The output shaft of a waterproof model servo takes 8.34 N m at stall from a 19-tooth pinion (module 0.5, +0.63 shift, 16.3 mm centres, 2.37:1) and passes it to a horn with a 15-tooth, 7.6 mm spline and an M3 screw; the horn also pulls sideways with 417 N. From its lower end, bearings hold it at 0 to 5 mm (bore 6) and 19.3 to 22.8 mm (bore 8, fitted from above), the pinion's teeth lie at 11.1 to 16.3 mm, an O-ring of 7.5 x 1.2 mm seals the shaft at 22.8 to 24 mm, the horn ends at 31.2 mm, and on the pinion's axis wheels of 25.2 and 22.4 mm turn at 7.1 to 8.1 and 16.3 to 18.8 mm. A sensor's 3 mm D shaft enters 3.4 mm from below, a 3 mm stop pin has to stand 8 mm off the axis, mechanics pull the shaft out by hand, and 1,500 are made a year.

Wheel and shaft are one piece, so no joint between them has to carry 8.34 N m. I turn it from 16MnCr5, hob the 45-tooth wheel and the spline, case harden it, grind the journals to 5.98 and 7.98 mm, and plate it with 5 microns of nickel because the spline gets wet.

The neighbours set the steps. The 25.2 mm wheel passes 3.7 mm from the axis, so the neck is 7 mm thick with a 0.2 mm gap. The collar above the gear wheel is 9.2 mm and clears the 22.4 mm wheel by 0.5 mm. The upper journal is wider than the spline, so its bearing slides over. Both journals are 0.01 mm under their bores and come out by hand.

At the spline's root, 6.4 mm round a 3 mm thread, the torsion is 170 MPa. The gear wheel is 4.2 mm thick, and a hole through it grips the stop pin. The sensor's D socket is 3.7 mm deep with a wide mouth, so the shaft finds it blind once its flat has been turned to match.

The model, in build123d:

```python
"""Output gear. Shaft and wheel in one piece, at their heights in the servo: the shaft's lower end is at z = 31. The stop pin lies on +y."""

import math
from typing import NamedTuple
from build123d import *

DECK_Z = 36
LEAD_IN = 0.3


class Gear(NamedTuple):
    module: float
    teeth: int
    shift: float
    tip: float  # outside diameter
    thinning: float = 0.02  # of each tooth, for backlash


FINE_THINNING = 0.01  # in the last two meshes, whose backlash the horn feels
OUTPUT_WHEEL = Gear(0.5, 45, 0, 23.5, FINE_THINNING)
PRESSURE_ANGLE, TOOTH_CHAMFER = 20, 0.15
OUTPUT_WHEEL_Z, OUTPUT_WHEEL_T = 42.1, 4.2
LOWER_BEARING = (6, 8.4, 13.2, 15, 5)  # 696ZZ: bore, inner ring, outer ring, outside, width; rated 520 N static, it takes 500 N at stall with a 20 mm horn
UPPER_BEARING, UPPER_BEARING_Z = (8, 9, 11, 12, 3.5), 50.3
JOURNAL_PLAY = 0.01
NECK_D, COLLAR_D, ROOT_FILLET = 7, 9.2, 0.5
SPLINE_D, SPLINE_TEETH, SPLINE_DEPTH = 7.6, 15, 0.6  # the 15T horn spline of 1/5-scale servos, 90 degree grooves
SPLINE_TOP_Z, SPLINE_L, SPLINE_CHAMFER, HOB_D = 62.2, 4.2, 0.55, 18  # below their full depth, the grooves run out along the hob's arc
HORN_THREAD, HORN_CORE, HORN_THREAD_DEPTH, HORN_HOLE_DEPTH, HORN_SINK = 3, 2.5, 6, 7.5, 3.8  # M3 horn screw
SOCKET_D, SOCKET_FLAT, SOCKET_DEPTH, SOCKET_PILOT_D, SOCKET_PILOT_DEPTH, SOCKET_MOUTH = 3, 1, 3.7, 2.45, 5, 3.6  # for a 3 mm D shaft
STOP_PIN_D = 3
STOP_RADIUS = 8
LOWER_BEARING_Z = DECK_Z - LOWER_BEARING[4]
LOWER_JOURNAL_D, UPPER_JOURNAL_D = LOWER_BEARING[0] - JOURNAL_PLAY, UPPER_BEARING[0] - JOURNAL_PLAY
UPPER_BEARING_TOP_Z = UPPER_BEARING_Z + UPPER_BEARING[4]
OUTPUT_WHEEL_TOP_Z = OUTPUT_WHEEL_Z + OUTPUT_WHEEL_T
SOCKET_PILOT_Y = (SOCKET_FLAT - SOCKET_D / 2) / 2
UP = (Align.CENTER, Align.CENTER, Align.MIN)


def level(z):
    return Plane.XY.offset(z)


def socket_outline(diameter=SOCKET_D, flat=SOCKET_FLAT):
    """A D shaft: the potentiometer's, unless other sizes are given."""
    with BuildSketch() as outline:
        Circle(diameter / 2)
        with Locations((0, flat)):
            Rectangle(SOCKET_D, SOCKET_D, align=(Align.CENTER, Align.MIN), mode=Mode.SUBTRACT)
    return outline.sketch


def tooth_gaps(gear):
    """All the gaps of an involute gear. A tooth lies on +x."""
    alpha, pitch = math.radians(PRESSURE_ANGLE), gear.module * gear.teeth / 2
    base, root = pitch * math.cos(alpha), pitch + gear.module * (gear.shift - 1.25)
    width = gear.module * (math.pi / 2 - 2 * gear.shift * math.tan(alpha)) + gear.thinning
    start, end = max(base, root + 0.15 * gear.module), gear.tip / 2 + 0.05 * gear.module

    def flank(r):
        roll = math.acos(base / r)
        turn = width / (2 * pitch) + (math.tan(roll) - roll) - (math.tan(alpha) - alpha)
        return r * math.cos(turn), r * math.sin(turn)

    left = [flank(start + (end - start) * share) for share in (0, 0.15, 0.4, 0.7, 1)]
    right = [(x, -y) for x, y in left]
    with BuildSketch() as gap:
        with BuildLine():
            Spline(left)
            Polyline(left[-1], (end + gear.module, 0), right[-1])
            Spline(right)
            ThreePointArc(right[0], (root, 0), left[0])
        make_face()
    with BuildSketch() as gaps:
        with PolarLocations(0, gear.teeth, 180 / gear.teeth):
            add(gap.sketch)
    return gaps.sketch


def half_section(*points):
    """A half section (radius, height) to revolve about z."""
    with BuildSketch(Plane.XZ) as section:
        with BuildLine():
            Polyline(*points, close=True)
        make_face()
    return section.sketch


def bore(*steps, lead_in=0):
    """The room of a stepped hole that runs along -z from its mouth; each step is (diameter, depth)."""
    mouth = steps[0][0] / 2
    points, start = [(0, 0), *([(mouth + lead_in, 0)] if lead_in else [])], lead_in
    for diameter, depth in steps:
        points += [(diameter / 2, -start), (diameter / 2, -depth)]
        start = depth
    with BuildPart() as room:
        revolve(half_section(*points, (0, -start)), Axis.Z)
    return room.part


def countersink(mouth):
    """The room of a 90 degree lead-in that runs along -z from its mouth."""
    with BuildPart() as room:
        revolve(half_section((0, 0), (mouth / 2, 0), (0, -mouth / 2)), Axis.Z)
    return room.part


def from_below(x, y, z):
    return Location((x, y, z), (180, 0, 0))


def spline_groove():
    """One groove, on +y, with its run-out toward the seal."""
    root, end, flank = SPLINE_D / 2 - SPLINE_DEPTH, SPLINE_TOP_Z - SPLINE_L, SPLINE_DEPTH + 0.1
    with BuildPart() as groove:
        with BuildSketch(level(end)) as vee, Locations((0, root)):
            Polygon((0, 0), (flank, flank), (-flank, flank), align=None)
        extrude(amount=SPLINE_L)
        revolve(vee.sketch, Axis((0, root + HOB_D / 2, end), (1, 0, 0)), math.degrees(math.acos(1 - 2 * flank / HOB_D)))
    return groove.part


lower, upper, wheel, c = LOWER_JOURNAL_D / 2, UPPER_JOURNAL_D / 2, OUTPUT_WHEEL.tip / 2, TOOTH_CHAMFER
spline, groove = SPLINE_D / 2, spline_groove()
with BuildPart() as gear:
    revolve(half_section(
        (0, LOWER_BEARING_Z), (lower - LEAD_IN, LOWER_BEARING_Z), (lower, LOWER_BEARING_Z + LEAD_IN), (lower, DECK_Z),  # lower journal
        (NECK_D / 2, DECK_Z), (NECK_D / 2, OUTPUT_WHEEL_Z),  # neck
        (wheel - c, OUTPUT_WHEEL_Z), (wheel, OUTPUT_WHEEL_Z + c), (wheel, OUTPUT_WHEEL_TOP_Z - c), (wheel - c, OUTPUT_WHEEL_TOP_Z),  # wheel
        (COLLAR_D / 2, OUTPUT_WHEEL_TOP_Z), (COLLAR_D / 2, UPPER_BEARING_Z),  # collar
        (upper, UPPER_BEARING_Z), (upper, UPPER_BEARING_TOP_Z - LEAD_IN), (spline, UPPER_BEARING_TOP_Z),  # upper journal
        (spline, SPLINE_TOP_Z - SPLINE_CHAMFER), (spline - SPLINE_CHAMFER, SPLINE_TOP_Z), (0, SPLINE_TOP_Z)), Axis.Z)
    rims = gear.edges().filter_by(GeomType.CIRCLE).filter_by_position(Axis.Z, OUTPUT_WHEEL_Z - c, OUTPUT_WHEEL_TOP_Z + c)
    fillet(rims.sort_by(SortBy.RADIUS)[:2], ROOT_FILLET)
    with BuildSketch(level(OUTPUT_WHEEL_Z)):
        add(tooth_gaps(OUTPUT_WHEEL))
    extrude(amount=OUTPUT_WHEEL_T, mode=Mode.SUBTRACT)
    with PolarLocations(0, SPLINE_TEETH):
        add(groove, mode=Mode.SUBTRACT)
    with Locations((0, 0, SPLINE_TOP_Z)):
        add(bore((HORN_THREAD, HORN_THREAD_DEPTH), (HORN_CORE, HORN_HOLE_DEPTH), lead_in=(HORN_SINK - HORN_THREAD) / 2), mode=Mode.SUBTRACT)
    with Locations((0, STOP_RADIUS, OUTPUT_WHEEL_TOP_Z)):
        Hole(STOP_PIN_D / 2, OUTPUT_WHEEL_T)
    # the potentiometer's socket, with its lead-in and the room for the broach's chips
    with Locations(from_below(0, 0, LOWER_BEARING_Z)):
        add(countersink(SOCKET_MOUTH), mode=Mode.SUBTRACT)
    with Locations((0, SOCKET_PILOT_Y, LOWER_BEARING_Z)):
        Cylinder(SOCKET_PILOT_D / 2, SOCKET_PILOT_DEPTH, align=UP, mode=Mode.SUBTRACT)
    with BuildSketch(level(LOWER_BEARING_Z)):
        add(socket_outline())
    extrude(amount=SOCKET_DEPTH, mode=Mode.SUBTRACT)

result = gear.part
```
